A small worm swings the thumb of a robot hand. It needs a bearing at its motor end, for turning and for thrust.

Take the motor's mounting face as zero. The motor's nose, with an M10 × 0.5 thread, ends at 3.0 mm. The worm's shoulder, 6 mm across, starts at 5.65 mm. Between them runs its ground steel journal, 3.96 mm thick. The bore round the worm is 8.5 mm wide, and the housing can be opened to suit you between there and the motor's thread, whose core is 9.5 mm.

The worm, 8.2 mm over its teeth, goes in from the motor's side before your piece does. It turns at 750 rpm and pushes up to 118 N on your face at stall. Grease only. 1,500 a year.

There's only 2.65 mm of length. A 4 × 9 × 2.5 mm ball bearing would go in, but its static load is only some 0.2 kN, and at best half of that may be thrust: about 100 N, less than the 118 N. A plain bush does both jobs: its bore guides the journal, and its end face meets the worm's shoulder. Phosphor bronze runs well on ground steel with grease, and the piece is a simple turning.

The bore is 4 mm, 0.04 mm over the journal. Thrust spreads over the ring from 4 to 6 mm: 118/15.7 = 7.5 MPa.

The outside is 9 mm. That is more than the 8.5 mm bore, so the bush is pressed in up to a step, and its seat lets the worm through first; it is also less than the thread's core, so it passes the thread. At 2.5 mm long it ends just short of the motor's nose, which backs it up. The end that goes in first has a small lead-in. It is 0.1 mm and narrows that end to 8.8 mm, which leaves 0.15 mm all round to meet the step at the 8.5 mm bore. A lead-in of 0.2 mm would leave only 0.05 mm, and ordinary tolerances can take that away. The housing's designer is asked to keep the seat's corner no rounder than 0.1 mm, so that the bush reaches the step.

The model, in build123d:

```python
"""Worm bush. Pressed to its shoulder behind the worm, and backed by the motor's nose.
z = 0 is the end by the nose, 3.1 mm from the motor's mounting face; z runs toward the worm."""

from build123d import *

WORM_BUSH = (4, 9, 2.5)


def shape(*corners):
    """A polygon; a corner with a third number is rounded to that radius."""
    with BuildSketch() as sketch:
        with BuildLine():
            Polyline(*(c[:2] for c in corners), close=True)
        make_face()
        for c in (c for c in corners if len(c) == 3):
            fillet(sketch.vertices().sort_by_distance((*c[:2], 0))[0], c[2])
    return sketch.sketch


def lathe(*profile):
    """A turned body along z, from (diameter, z) corners."""
    with BuildPart() as part:
        revolve(Plane.XZ * shape(*((d / 2, *rest) for d, *rest in profile)), Axis.Z)
    return part.part


def bush_profile(bore, outside, length):
    """The end that goes in first has a lead-in."""
    return ((bore, 0), (outside, 0), (outside, length - 0.1), (outside - 0.2, length), (bore, length))


result = lathe(*bush_profile(*WORM_BUSH))
```
